Ahead of each rubber seal in a ball bearing we want a rotating guard that throws off dirt and shields the lip. It turns with the inner ring at up to 4,500 rpm, among dust, chaff and splashed water.

Measured from the ball plane:
- Inner ring: 33.8 mm diameter, ground. At the front, screw holes begin at 11.4 mm. At the rear, the ring ends at 14.3 mm.
- Outer ring, stationary: 45.4 mm bore, end face at 8.5 mm.
- Seal: outer face at 7.1 mm, its lip reaching 7.7 mm when fitted.

The guard must hold on the inner ring without any machining there. One design should serve front and rear, which makes 400,000 a year.

One pressing has to grip a plain ground ring and close most of the gap to the outer ring. A 0.5 mm DC01 washer with a flanged collar does both, and it is blackened against rust.

The disc is 44.4 mm across, which leaves a 0.5 mm gap in the 45.4 mm bore. Its inner face sits at 8.3 mm, 0.6 mm clear of the fitted lip.

The collar points outward, because there is no room for it on the lip's side. Overall height is 2.8 mm, so it ends at 11.1 mm, short of the screw holes. After the bend, 2 mm of straight bore remains to grip. That bore is 33.73 mm, 0.07 mm tight, and is sized in a restrike after flanging. Four shallow pointed ribs run from the collar towards the rim.

CAD program (build123d, mm):

```python
"""Slinger. z = 0 is the disc's inner face, 8.3 from the ball plane; the collar points outward, along +z."""

from build123d import *

SHOULDER_D = 33.8
SLINGER_D, SLINGER_T, SLINGER_BEND = 44.4, 0.5, 0.3
COLLAR_H = 2.8
SLINGER_BORE = SHOULDER_D - 0.07  # press fit on the inner ring
RIBS, RIB_ANGLE, RIB_TO = 4, -13, 21.5
RIB_R, RIB_TIP_R, RIB_SINK = 1.1, 0.1, 0.15
UP = (Align.CENTER, Align.CENTER, Align.MIN)
DOWN = (Align.CENTER, Align.CENTER, Align.MAX)


def radial(angle, r, z):
    """A plane at radius r and height z that faces away from the axis."""
    way = Vector(1, 0, 0).rotate(Axis.Z, angle)
    return Plane(way * r + Vector(0, 0, z), x_dir=(0, 0, 1), z_dir=way)


def slinger_form(lift):
    """All that lies under the slinger's inner (lift 0) or outer (lift SLINGER_T) face."""
    collar = SLINGER_BORE / 2 + lift
    with BuildPart() as form:
        with Locations((0, 0, lift)):
            Cylinder(SLINGER_D, 2 * COLLAR_H, align=DOWN)
        Cylinder(collar, 2 * COLLAR_H, align=UP)
        flat = form.faces().filter_by(Plane.XY).sort_by(Axis.Z)[1]
        fillet(flat.inner_wires()[0].edges(), SLINGER_BEND + SLINGER_T - lift)
        # Pointed ribs: cones that run from the collar and sink into the face toward the rim
        start = SLINGER_BORE / 2 - SLINGER_T
        with Locations(*[radial(RIB_ANGLE + n * 360 / RIBS, start, -RIB_SINK) for n in range(RIBS)]):
            Cone(RIB_R + lift, RIB_TIP_R + lift, RIB_TO - start, rotation=(0, 0, 180), align=UP)
    return form.part


with BuildPart() as slinger:
    Cylinder(SLINGER_D / 2, COLLAR_H, align=UP)
    add(slinger_form(SLINGER_T), mode=Mode.INTERSECT)
    add(slinger_form(0), mode=Mode.SUBTRACT)

result = slinger.part
```
